- Rear shell of a microplate washer, over mains parts, pumps and valves. Spills must stay out. 1,500 a year, five years.
- Datum: bench, middle of the machine's front edge; x right, y back, z up (mm).
- Deck: 345 wide, top z 30, ends y 181. Shell: y 172 to 452.
- Pillars: M4 studs at (±150, 202/422), shoulders z 138.
- Through the front: carrier, x -121 to 107, to z 49; lift, x -38 to -6, to z 121; two 15 mm grommets, x -99.5/-73.5, z 108.
- Cover, in front of the shell and under the same roof arc: x -171.5 to -1.5. At its rear edge a pad, 78 wide about x -86.5, stands 3 mm proud.
- Cover hinge: 7 mm hexagon shaft, axis y 201.5, z 144, screws x -101.5/-71.5. Arms 16 wide at x -115.5/-57.5 swing 120° and stop against the shell, 150 N each.
- Console on the roof, tilted 13°: screws (68/118, 221, 160), (37/127, 362, 172); cables at (87, 278).
- Rear panel: x ±150, y 442 to 443.5, to z 116; fittings within x ±137, z 109.

The shell encloses mains parts, so it is flame-retardant ABS V0. Over 7,500 pieces a mould pays, and it brings the bosses with it. Walls are 3 mm; the front leans 1.5° and the sides 2° for release.

- **Pillar bosses** hang from the roof to z 138 and take threaded inserts. They are cored up to the roof, so no thick lump sinks the outside.
- **Hinge bosses:** each carries 150 N when the open cover is pushed, on 28.7 mm² of plastic: 5 MPa. Gussets, 1.5 mm thick at their lower end and 2.0 mm at the roof, tie them to the front wall. A low rib on the roof leaves 2.7 mm above their 7 mm screw holes; without it 1.2 mm would remain.
- **Arm slots** are 18 mm wide, 1 mm clear each side. Their top edges, at z 148.7, stop the cover.
- **Console:** four seats lie square to its tilted screws. A kerb 3 mm high round the 70 x 54 mm cable opening holds back liquid that creeps under the console.
- **Rear opening:** smaller than the panel, so it hides the panel's side and top edges.

The model, in CadQuery:

```python
"""Housing."""

import math
import cadquery as cq

WIDTH, REAR, WALL = 345, 452, 3
FOOT_H, DECK_Z, DECK_D = 10, 30, 181
SIDE_DRAFT, DRAFT, EDGE_R = 2, 1.5, 10
SHUT_OFF = 3  # lean of the edges at which a mould's halves shut on each other
INNER_R = WALL / 2  # inside corners between walls
CROWN_Y, CROWN_Z, CROWN_R = 390, 170, 1250  # one arc runs over cover and housing
FRONT_Y, FRONT_R, REAR_R = 172, 32, 14
CARRIER_SLOT, LIFT_SLOT = (-121, 107, 49), (-38, -6, 121)  # left, right, top
REAR_OPENING = (293, 110)
ROOF_OPENING, KERB = (87, 278, 70, 54), (2.5, 3)  # middle and size, under the console; thickness and height of the kerb round it
PILLARS = [(x, y) for x in (-150, 150) for y in (202, 422)]
PILLAR_TOP = 138
SPRUE = (20, 348, 173)  # top of its stub, under the console
COVER_X = -86.5
COVER_W = 170
PAD_W = 78
PAD_H = 3
RIB_END = 255
RIB_LEAN = 20  # the rib's end behind the pad leans back, so that pad and hinge arms swing clear of it
PIVOT_Y = 201.5
PIVOT_Z = 144
SHAFT_AF = 7
ARM_PITCH = 58
ARM_W = 16
HUB_R = 4.5
ARM_DRAFT = 0.75
ARMS = [COVER_X - ARM_PITCH / 2, COVER_X + ARM_PITCH / 2]
SHAFT_SCREWS = (-15, 15)
TUBE_PITCH, TUBE_Z, TUBE_HOLE = 26, 108, 15
TUBE_HOLES = [COVER_X - TUBE_PITCH / 2, COVER_X + TUBE_PITCH / 2]
SLOPE = 13
PANEL = cq.Plane(
    origin=(82, 176, 160),
    xDir=(1, 0, 0),
    normal=(0, -math.sin(math.radians(SLOPE)), math.cos(math.radians(SLOPE))),
)
SEAT_T = 5.5
CONSOLE_SCREWS = [(-14, 44, -10.5), (36, 44, -10.5), (-45, 184, -30.5), (45, 184, -30.5)]
BACK_Y = 442
UP = (0, 0, 1)
DOWN = (0, 0, -1)
AFT = (0, 1, 0)


def tan(degrees):
    return math.tan(math.radians(degrees))


def crown(y):
    return CROWN_Z - CROWN_R + math.sqrt(CROWN_R**2 - (y - CROWN_Y) ** 2)


def front(z):
    return FRONT_Y + (z - DECK_Z) * tan(DRAFT)


def block(x, y, z):
    return cq.Workplane(origin=(x[0], y[0], z[0])).box(x[1] - x[0], y[1] - y[0], z[1] - z[0], centered=False)


def boss(end, d, length):
    """A drafted boss that hangs from above down to end."""
    return cq.Solid.makeCone(d / 2, d / 2 + length * tan(0.75), length, cq.Vector(end), cq.Vector(UP))


def cored(mouth, d, depth):
    """A moulded hole that narrows upward."""
    return cq.Solid.makeCone(d / 2, d / 2 - depth * tan(0.6), depth, cq.Vector(mouth), cq.Vector(UP))


def bore(point, way, d, depth):
    return cq.Solid.makeCylinder(d / 2, depth, cq.Vector(point), cq.Vector(way))


def across():
    """The YZ plane, set beside the housing to extrude over its whole width."""
    return cq.Workplane("YZ", origin=(-WIDTH, 0, 0))


def behind(y, z, lean):
    """All that lies aft of a plane that leans back and runs through y and z."""
    low, high = [(y + (h - z) * tan(lean), h) for h in (0, 250)]
    return across().polyline([low, (REAR, 0), (REAR, 250), high]).close().extrude(2 * WIDTH)


def hood(x, y, drafts, radii, inset, base):
    """A body under the crown, with leaning sides and ends. x and y hold at the deck's top; radii round the crown's two ends."""
    (a, b), top = y, CROWN_Z + 20
    side = [(p + k * (inset + (z - DECK_Z) * tan(d)), z) for p, k, d, z in
            ((a, 1, drafts[0], base), (b, -1, drafts[1], base), (b, -1, drafts[1], top), (a, 1, drafts[0], top))]
    body = across().polyline(side).close().extrude(2 * WIDTH)
    body = body.intersect(across().moveTo(CROWN_Y, CROWN_Z - CROWN_R).circle(CROWN_R - inset).extrude(2 * WIDTH))
    for end, r in zip((0, -1), radii):
        if r:
            ends = body.edges("|X").filter(lambda e: e.Center().z > 100).sort(lambda e: e.Center().y)
            body = ends[end].fillet(r - inset)
    face = [(p + k * (inset + (z - DECK_Z) * tan(SIDE_DRAFT)), z) for p, k, z in
            ((x[0], 1, base - 1), (x[1], -1, base - 1), (x[1], -1, top), (x[0], 1, top))]
    return body.intersect(cq.Workplane("XZ", origin=(0, 2 * REAR, 0)).polyline(face).close().extrude(2 * REAR))


def housing_body(inset=0.0):
    half, base = WIDTH / 2 - (DECK_Z - FOOT_H) * tan(SIDE_DRAFT), FOOT_H - 2 * inset
    right = hood((-half / 2, half), (FRONT_Y, REAR), (DRAFT, DRAFT), (FRONT_R, REAR_R), inset, base)
    right = right.faces(">X").edges().filter(lambda e: e.Center().z > DECK_Z + 5).fillet(EDGE_R - inset)
    left = hood((-half, COVER_X + COVER_W / 2), (FRONT_Y, REAR), (DRAFT, DRAFT), (0, REAR_R), inset, base)
    left = (
        left.faces("<X or >X").edges()
        .filter(lambda e: e.Center().z > DECK_Z + 5 and e.Center().y > DECK_D + 5)
        .fillet(EDGE_R - inset)
    )
    # fades into the roof behind the cover's pad
    foot = (PAD_W + 12 - inset) / 2
    head = foot - 10 / tan(50)
    sections = [
        cq.Wire.makePolygon(
            [cq.Vector(COVER_X + x, at, top - inset + z) for x, z in ((-foot, -10), (foot, -10), (head, 0), (-head, 0))],
            close=True,
        )
        for at, top in ((FRONT_Y, crown(FRONT_Y) + PAD_H + 0.3), (RIB_END + 10, crown(RIB_END) + 1))
    ]
    rib = cq.Workplane(obj=cq.Solid.makeLoft(sections, True))
    rib = rib.intersect(behind(front(DECK_Z) + inset, DECK_Z, DRAFT))
    if not inset:
        rib = rib.intersect(behind(front(crown(FRONT_Y)), crown(FRONT_Y), RIB_LEAN))
    left = left.union(rib)
    if inset:
        left = left.faces("<Y").edges().filter(lambda e: e.Center().z > DECK_Z).fillet(INNER_R)
    return right.union(left, tol=1e-3)


def front_openings(y=(FRONT_Y - 10, FRONT_Y + 8)):
    slots = [block(s[:2], y, (0, s[2])) for s in (CARRIER_SLOT, LIFT_SLOT)]
    slots += [block((x - ARM_W / 2 - 1, x + ARM_W / 2 + 1), y, (PIVOT_Z - 24, PIVOT_Z + HUB_R + ARM_W * tan(ARM_DRAFT))) for x in ARMS]
    return slots + [bore((x, y[0], TUBE_Z), AFT, TUBE_HOLE, y[1] - y[0]) for x in TUBE_HOLES]


def deck_notch():
    return (
        across()
        .polyline([(0, 0), (DECK_D + DECK_Z * tan(SHUT_OFF), 0), (DECK_D, DECK_Z), (0, DECK_Z)])
        .close()
        .extrude(2 * WIDTH)
    )


def rear_opening():
    w, h = REAR_OPENING
    top = w / 2 - h * tan(SHUT_OFF)
    return (
        cq.Workplane("XZ", origin=(0, BACK_Y, 0))
        .polyline([(-w / 2, 0), (w / 2, 0), (top, h), (-top, h)])
        .close()
        .extrude(-100)
    )


def roof_opening(grow=0.0):
    outline = cq.Sketch().rect(ROOF_OPENING[2] + 2 * grow, ROOF_OPENING[3] + 2 * grow).vertices().fillet(5 + grow)
    return cq.Workplane(origin=(*ROOF_OPENING[:2], CROWN_Z - 15)).placeSketch(outline).extrude(18, taper=3)


def console_holes():
    return [(PANEL.toWorldCoords(p), PANEL.zDir * -1) for p in CONSOLE_SCREWS]


drilled = True

inside = housing_body(WALL)
for x, y in PILLARS:
    inside = inside.cut(boss((x, y, PILLAR_TOP), 10, 35))
for x in SHAFT_SCREWS:
    inside = inside.cut(boss((COVER_X + x, PIVOT_Y, PIVOT_Z + SHAFT_AF / 2), 6.5, 12))
for x in SHAFT_SCREWS:  # tie the hinge's bosses to the front wall
    thick = 0.7 + 36 * tan(0.6)
    gusset = (
        cq.Workplane("XZ", origin=(COVER_X + x, PIVOT_Y - 2, PIVOT_Z - 20))
        .polyline([(-0.7, 0), (0.7, 0), (thick, 36), (-thick, 36)])
        .close()
        .extrude(PIVOT_Y - FRONT_Y)
        .cut(behind(PIVOT_Y - 4, PIVOT_Z + SHAFT_AF / 2, 45))
    )
    inside = inside.cut(gusset)

kerb = roof_opening(KERB[0]).intersect(hood((-WIDTH, WIDTH), (FRONT_Y, REAR), (0, 0), (0, 0), -KERB[1], 0))
housing = housing_body().union(kerb).cut(inside)
for opening in [*front_openings(), deck_notch(), rear_opening(), roof_opening()]:
    housing = housing.cut(opening)
for top, way in console_holes():  # seats square to the console's screws
    drop = cq.Vector(DOWN) * (SEAT_T / math.cos(math.radians(SLOPE)))
    housing = housing.union(cq.Solid.extrudeLinear(cq.Wire.makeCircle(5, top, way), [], drop))
housing = housing.union(cq.Solid.makeCone(2.5, 2.7, 5, cq.Vector(SPRUE), cq.Vector(DOWN)))
for x, y in PILLARS:  # seats for the inserts, cored up to the roof
    housing = housing.cut(bore((x, y, PILLAR_TOP), UP, 5, 8))
    housing = housing.cut(cored((x, y, PILLAR_TOP), 5, crown(y) - WALL - PILLAR_TOP))
for x in SHAFT_SCREWS:
    housing = housing.cut(cored((COVER_X + x, PIVOT_Y, PIVOT_Z + SHAFT_AF / 2), 2.4, 7))
if drilled:
    for top, way in console_holes():
        housing = housing.cut(bore(top - way * 2, way, 3.4, 10))

result = housing
```
